- Floor of a free-standing control cabinet for a router; it also forms the lower bar of the door frame.
- Datum: middle of the rear edge.
- Cabinet: 905 wide and 490 deep outside, 2 mm sheet walls standing on the floor. At the front the side walls turn in by 35 mm, leaving 835 between them.
- The frame bar must be 35 high, in line with those turned-in edges.
- Below: two steel tubes as feet, 50 wide and 470 long, centred at ±417.5.
- All cables come up through a rubber membrane made for an opening of 80 x 720 with 10 mm corners, centred 290 forward.
- Weight above: about 130 kg, coming down through the side walls.
- Fine wood dust. 200 a year.

Floor and frame bar meet along the front edge, so one sheet can be both: 2 mm DC01, laser-cut, with its front folded up by 35 mm. This leaves no seam for dust along the door's sill, only at its two ends.

The fold is 834 wide and fits between the turned-in side edges with 0.5 mm at each end. Relief slots, 3 wide and 8 deep, part it from the flat corners that run on under the side walls.

Left open, both ends of the fold would let in fine dust: behind each turned-in edge the slot leaves a hole of 3 x 6 through the floor, and the 0.5 mm gap above it is open over a height of 33. So slots and gaps are welded shut when the side walls are welded on, before painting. This is done from outside against a copper bar held inside, as 3 mm is wide for a weld in 2 mm sheet. The weld is ground flush, because the door's seal is stuck to the frame there.

The walls stand about 9 mm outside the feet. With 650 N a side, the sheet there sees 650 x 9 / (490 x 2² / 6) = 18 MPa, so 2 mm is enough. The cable opening is cut to the membrane's size and lies between the feet, which end at ±392 while the opening ends at ±360.

The model, in CadQuery:

```python
"""Cabinet floor, drawn upside down: its underside lies on z = 0 with the middle of the rear edge at the origin, the front lies toward -X, and the fold runs toward -Z."""

import cadquery as cq

SHEET = 2
CABINET_W = 905
CABINET_D = 490
CABINET_FRAME = 35
CABINET_WINDOW, CABINET_WINDOW_X, WINDOW_R = (80, 720), -290, 10


def folded_rail(half):
    """The front fold: a strip under the floor and a flange toward -Z, bent with an inner radius of one sheet."""
    front = -CABINET_D
    return (
        cq.Workplane("XZ")
        .polyline([
            (front + 20, 0), (front, 0), (front, -CABINET_FRAME),
            (front + SHEET, -CABINET_FRAME), (front + SHEET, -SHEET), (front + 20, -SHEET),
        ])
        .close()
        .extrude(half, both=True)
        .edges(cq.selectors.NearestToPointSelector((front + SHEET, 0, -SHEET)))
        .fillet(SHEET)
        .edges(cq.selectors.NearestToPointSelector((front, 0, 0)))
        .fillet(2 * SHEET)
    )


def window(size, at=(0, 0)):
    """An opening for cables."""
    return (
        cq.Workplane("XY")
        .center(*at)
        .rect(*size)
        .extrude(-SHEET)
        .edges("|Z")
        .fillet(WINDOW_R)
    )


cable_window = True

rail_half = CABINET_W / 2 - CABINET_FRAME - 0.5

# The slots beside the fold, and the gaps above them, are welded shut together with the side walls
part = (
    cq.Workplane("XY")
    .polyline([
        (0, -CABINET_W / 2), (0, CABINET_W / 2),
        (-CABINET_D, CABINET_W / 2), (-CABINET_D, rail_half + 3),
        (8 - CABINET_D, rail_half + 3), (8 - CABINET_D, -rail_half - 3),
        (-CABINET_D, -rail_half - 3), (-CABINET_D, -CABINET_W / 2),
    ])
    .close()
    .extrude(-SHEET)
    .union(folded_rail(rail_half))
)
if cable_window:
    part = part.cut(window(CABINET_WINDOW, (CABINET_WINDOW_X, 0)))

result = part
```
